Background: a geared shaft raises one end of a robot's lifting frame. At the shaft's plain end, a crank does the lifting through a link.

Needs:
- Sits on a 25 mm shaft with an 8 x 7 x 25 mm round-ended key, in the 28 mm between a shim and a circlip. The key stands 3 mm out of the shaft.
- Carries a shoulder screw with M16 thread, 30 mm from the shaft and opposite the key, loaded with up to 7 kN as it lifts, when the robot's 1000 kg load sits 100 mm off centre both ways.
- Swings half a turn and back, from pin down to pin up.
- On one of the shafts, two 8 mm inductive sensors look at the crank's inner face from 1.5 mm away, 40 mm straight above and below the shaft. Each must see the crank only near its own end of the stroke.
- Quantity: 3,000 a year.

The pin's load gives 7 kN × 30 mm × 1.05 for the link's slant = 221 N m. At the shaft's surface that is 17.7 kN on 17 × 3 mm of key, or 347 MPa. This is the highest pressure in the part, so I want steel, drop-forged, which gives the tapering outline with little waste at this volume. Normalised C45 won't do: it yields at about 305 MPa, 12% below that pressure. I therefore choose 42CrMo4, quenched and tempered to a yield of at least 650 MPa, which is 1.87 times the pressure. The forging is heat-treated before it is machined, so that the bore and faces stay true.

The outline joins a hub of R27 to an eye of R20. The hub leaves 10 mm of metal outside the keyway, and the eye nearly 11 mm round the thread. The eye reaches almost 49 mm from the shaft and so covers a sensor at 40 mm. The hub stops short of it, so the opposite sensor sees nothing.

The dies part at mid-thickness, with 5 degrees of draft both ways. Both faces are then machined to 28 mm, which fills the space on the shaft and gives the sensors a true face. Bore and M16 thread are cut in one set-up, which fixes the throw, and the keyway is broached.

CAD program (CadQuery, mm):

```python
"""Crank, drop-forged in 42CrMo4, quenched and tempered to a yield of at least 650 MPa before machining."""

import math
import cadquery as cq

GEAR_W = 28
SHAFT_D = 25
THROW = 30
KEY_W = 8
KEY_WAY = 3.3


def polar(r, degrees):
    return r * math.cos(math.radians(degrees)), r * math.sin(math.radians(degrees))


def keyed_bore(body, d, key, depth, length):
    """An H7 bore with a lead-in at z = 0 and a DIN 6885 keyway."""
    keyway = cq.Workplane("XY").box(d / 2 + depth, key, length, centered=(False, True, False))
    return body.faces("<Z").workplane(origin=(0, 0, 0)).cskHole(d, d + 1, 90).cut(keyway)


def crank_forging():
    hub, eye = 27, 20
    lean = math.degrees(math.asin((hub - eye) / THROW))
    a, b = polar(hub, 90 + lean), polar(eye, 90 + lean)
    return (
        cq.Workplane("XY")
        .workplane(offset=GEAR_W / 2)
        .moveTo(a[0], -a[1])
        .threePointArc((hub, 0), a)
        .lineTo(b[0] - THROW, b[1])
        .threePointArc((-THROW - eye, 0), (b[0] - THROW, -b[1]))
        .close()
        .extrude(GEAR_W / 2, taper=5)
        .mirror("XY", (0, 0, GEAR_W / 2), union=True)
    )


forging = crank_forging()
crank = keyed_bore(forging, SHAFT_D, KEY_W, KEY_WAY, GEAR_W)
crank = crank.faces(">Z").workplane(origin=(-THROW, 0, 0)).hole(16)

result = crank
```
